A bench vacuum pump of 4.6 kg has two legs close together, and this base spreads them onto four rubber feet. Measured on the top face from the midpoint between the leg screws, each leg takes an M5 screw from below, 33 mm to either side, and its sole reaches 13 mm forward and 15 mm back; the feet, 20 mm across and 10 mm high, sit underneath at 36 mm to either side, 44 mm forward and 75 mm back, each with an M4 screw that rises 2.2 mm above the foot. The pump's belly hangs 2.5 mm above the top face, oil may drip onto it, the pump may take up 225 x 150 mm of bench, and 4,000 bases are needed a year.

The base only has to carry 45 N from two legs to four feet, so I cut it from DC01 sheet, 2.28 mm thick, bend it and paint it against rust. No forming tool is needed.

The worst bending is behind the legs. If the whole weight stood on the rear feet, 60 mm behind the soles, the moment would be 45 x 60 = 2,700 N mm. The flat sheet alone, 103 mm wide, has a section modulus of 103 x 2.28² / 6 = 89 mm³, so it sees 30 MPa. The long edges are turned down by 55° and stiffen it further. They end 4 mm above the bench.

The feet's M4 screws thread straight into the sheet, which gives about three turns. Their tips end just below the top face, so nothing stands up under the pump's belly. The leg screws pass through 5.5 mm holes. The flat is 146 mm long, which covers all four feet.

The part in CadQuery (millimetres):

```python
"""Base.

The origin is the middle of the flat's top face, 15.5 mm behind the midpoint between the leg screws. X points back and Z up.
BASE_X and LEG_BOLT_AT place that origin and the leg screws along the pump; only their difference matters here.
"""

import cadquery as cq


def pair(x, y):
    return [(-x, y), (x, y)]


BASE_L, BASE_FLAT, BASE_T, BASE_X = 146, 103, 2.28, 30.5
LIP, LIP_ANGLE, LIP_BEND, LIP_CORNER = 6.5, 55, 1.5, 3
FEET = pair(59.5, -36) + pair(59.5, 36)
LEG_BOLTS, LEG_BOLT_AT, LEG_HOLE = (-33, 33), 15, 5.5

base = (
    cq.Workplane("XY", origin=(0, 0, -BASE_T))
    .rect(BASE_L, BASE_FLAT)
    .pushPoints(FEET)
    .circle(4 / 2)
    .pushPoints([(LEG_BOLT_AT - BASE_X, y) for y in LEG_BOLTS])
    .circle(LEG_HOLE / 2)
    .extrude(BASE_T)
)

hinge = (0, BASE_FLAT / 2, -BASE_T - LIP_BEND)
bend = (
    cq.Workplane("XZ", origin=hinge)
    .center(0, LIP_BEND + BASE_T / 2)
    .rect(BASE_L, BASE_T)
    .revolve(
        LIP_ANGLE,
        (0, -LIP_BEND - BASE_T / 2),
        (-1, -LIP_BEND - BASE_T / 2),
    )
)
lip = (
    cq.Workplane("XY", origin=(0, BASE_FLAT / 2, -BASE_T))
    .rect(BASE_L, LIP, centered=(True, False))
    .extrude(BASE_T)
    .edges("|Z and >Y")
    .fillet(LIP_CORNER)
    .rotate(hinge, (-1, hinge[1], hinge[2]), LIP_ANGLE)
)

result = base.union(bend).union(lip).mirror("XZ", union=True)
```
